Each white cover of our picking robot is to carry a coloured panel beside the slot where an arm swings. It is there for looks and bears no load.

The cover's flank is hollow-curved in plan, radius 1,030 mm, and straight in height. Measured sideways from the arm's plane and up from the shoulder axis, its corners are (35, −92), (317, −92), (408, −40), (408, 119), (268, 232), (138, 232), (138, 204) and (35, 204), with rounded edges, 7 mm along the slot. The slot's edge is the side at 35 and must stay free. A mirrored panel sits across the slot, and the two should read as one band.

The cover is a nylon moulding that swells a little in damp air. Staff wipe the panel with mild cleaner. 600 a year.

A coloured sheet that needs no paint, at 600 a year, suits 2 mm acrylic: cut by laser, then bent hot. Moulding it would need a tool for a plain curved plate. Bending it hot to the flank's curve means that the adhesive needn't hold a sprung sheet.

The outline runs from 40 mm below the shoulder axis to 169 above. It starts 36 mm from the arm's plane, 1 mm back from the slot. That edge is straight with square corners, so the mirrored panel continues the band across the gap. The far side follows the cover's upper slope, then slants back in to the bottom edge, its corners rounded 90, 50 and 55 mm.

There are no holes. An elastic adhesive holds the panel, because the nylon swells and the acrylic doesn't follow it. Along the slot the panel's last 6 mm stands over the cover's rounded edge, up to 3 mm clear of it, so the adhesive must fill that gap too.

The model, in CadQuery:

```python
"""Right panel: x (r) runs outward from the robot's upright centre line, y (t) sideways from the arm's plane, z up from the shoulder axis."""

import math
import cadquery as cq

MOUNT = 238
FLANK_R, FLANK_ARC = 340, 1030
PANEL_THICK = 2
PANEL_OUTLINE = [(36, -40, 0), (296, -40, 55), (394, 72, 50), (266, 169, 90), (36, 169, 0)]  # t, z, corner radius


def panel_outline(r):
    """The panel's outline on the upright plane at r, drawn toward the centre of the flank's arc."""
    centre = FLANK_R + FLANK_ARC
    corners = [(cq.Vector(r, t * (centre - r) / math.sqrt(FLANK_ARC**2 - t**2), z), c) for t, z, c in PANEL_OUTLINE]
    outline = cq.Wire.makePolygon([p for p, c in corners], close=True)
    for p, c in corners:
        if c:
            corner = min(outline.Vertices(), key=lambda v: (v.Center() - p).Length)
            outline = outline.fillet2D(c, [corner])
    return outline


prism = cq.Solid.makeLoft([panel_outline(r) for r in (FLANK_R - 10, FLANK_R + 90)], True)

panel = (
    cq.Workplane("XY", origin=(FLANK_R + FLANK_ARC, 0, 0))
    .circle(FLANK_ARC)
    .circle(FLANK_ARC - PANEL_THICK)
    .extrude(MOUNT, both=True)
    .intersect(cq.Workplane(obj=prism))
)

result = panel
```
